In a breaker pole, a drive fork lifts an insulating rod through a spring. After the contacts meet, the fork goes on 3.5 mm and squeezes the spring. This part links fork and spring. Heights are from the underside of the rod's ring nut, contacts open.

- **Ring nut:** 26 mm bore, 10 mm thick, screwed into the rod's cup from below after this part is in. It is bearing and lower stop.
- **Cup:** 38.5 mm bore, floor at +76 mm.
- **Spring:** 37.5 mm outside, 22.5 mm inside. It stands from +16 mm to the floor with 2100 N, and has 300 N/mm.
- **Fork:** an M12 stem, its tip at -2 mm, adjustable 3 mm each way. Its lock nut's upper face is at -18 mm.
- **Shelf:** underside at -8 mm; the part is held against turning from below.
- **Duty:** 10,000 operations, dry air.
- **Number:** 6,000 a year.

The peak load is 2100 + 3.5 x 300 = 3150 N, pushed up from the fork into the spring. A single turned piece in C45 takes it, zinc-plated against rust.

The shank is 25.95 mm round and slides in the ring nut. Above it a flange, 38.3 mm across and 6 mm thick, rests on the nut when the breaker is open and carries the spring.

A 21.5 mm spigot runs up inside the spring and centres it. It ends 5 mm below the cup's floor, so 1.5 mm is left after the 3.5 mm of squeeze.

The lower end has an M12 thread 19 mm deep. The fork's stem fills 16 mm of it, and the rest is for adjustment. Round it is a hexagon, 22 mm across flats and 12 mm high, of which 10 mm shows below the shelf for a spanner. Its corners are rounded and lie within the shank's diameter, so the ring nut slips over it.

The part in FreeCAD (millimetres):

```python
"""Rod plunger. It slides in the ring nut and carries the contact spring. Its hexagon stands below the shelf, and is held while the fork is set or locked. Its lower end is z = 0, which lies 18.2 below the underside of the ring nut while the contacts are open."""

import math
import FreeCAD as App
import Part
from FreeCAD import Vector

POLE_Y = 305
WIPE = 3.5
ROD_CUP_Z = 72
RING_NUT_H = 10
PLUNGER_FLANGE = 6
CONTACT_SPRING_L = 60
SPRING_BORE = 38.5
PLUNGER_D, PLUNGER_FLANGE_D, PLUNGER_GUIDE_D, PLUNGER_FLATS, PLUNGER_THREAD_L = 26, SPRING_BORE - 0.2, 21.5, (22, 12), 19
CLEVIS_SETTING = 28
ROCKER = (234, 32)
PLAY = 0.05
LEAD_IN = 0.5
ROCKER_TILT = 5
PITCHES = {3: 0.5, 4: 0.7, 5: 0.8, 6: 1, 8: 1.25, 10: 1.5, 12: 1.75, 16: 2, 20: 1.5, 42: 1.5}


def polar(radius, angle):
    return Vector(radius * math.cos(math.radians(angle)), radius * math.sin(math.radians(angle)), 0)


ROCKER_REAR = POLE_Y - ROCKER[0]
ROD_PIN = (POLE_Y, ROCKER[1] - ROCKER_REAR * math.tan(math.radians(ROCKER_TILT)))
PLUNGER_Z = ROD_PIN[1] + CLEVIS_SETTING


def hexagon(flats, height, radius):
    """Hexagonal prism with rounded corners, standing on z = 0."""
    corners = [polar(flats / math.sqrt(3), 60 * k) for k in range(6)]
    prism = Part.Face(Part.makePolygon(corners + corners[:1])).extrude(Vector(0, 0, height))
    upright = [e for e in prism.Edges if abs(e.CenterOfMass.z - height / 2) < 0.01]
    return prism.makeFillet(radius, upright)


def turned(points):
    """Revolves corners (radius, height) about the z axis."""
    corners = [Vector(r, 0, z) for r, z in points]
    face = Part.Face(Part.makePolygon(corners + corners[:1]))
    return face.revolve(Vector(0, 0, 0), Vector(0, 0, 1), 360)


def blind_thread(d, mouth, end):
    """A tapped hole that is countersunk, and drilled two pitches deeper."""
    r, pitch = d / 2, PITCHES[d]
    core, floor = r - pitch / 2, end + 2 * pitch
    return turned([
        (0, mouth),
        (r + LEAD_IN, mouth),
        (r, mouth + LEAD_IN),
        (r, end),
        (core, end),
        (core, floor),
        (0, floor + core * math.tan(math.radians(20))),
    ])


flange, (flats, flat_h) = ROD_CUP_Z + RING_NUT_H - PLUNGER_Z, PLUNGER_FLATS
top = flange + PLUNGER_FLANGE + CONTACT_SPRING_L - WIPE - 1.5
body_r, flange_r, guide_r = (PLUNGER_D - PLAY) / 2, PLUNGER_FLANGE_D / 2, PLUNGER_GUIDE_D / 2

part = turned([
    (0, flat_h),
    (body_r, flat_h),
    (body_r, flange),
    (flange_r, flange),
    (flange_r, flange + PLUNGER_FLANGE),
    (guide_r, flange + PLUNGER_FLANGE),
    (guide_r, top - 1),
    (guide_r - 1, top),
    (0, top),
])
part = part.fuse(hexagon(flats, flat_h, 2))
part = part.cut(blind_thread(12, 0, PLUNGER_THREAD_L))  # M12

result = part.removeSplitter()
Part.show(result)
```
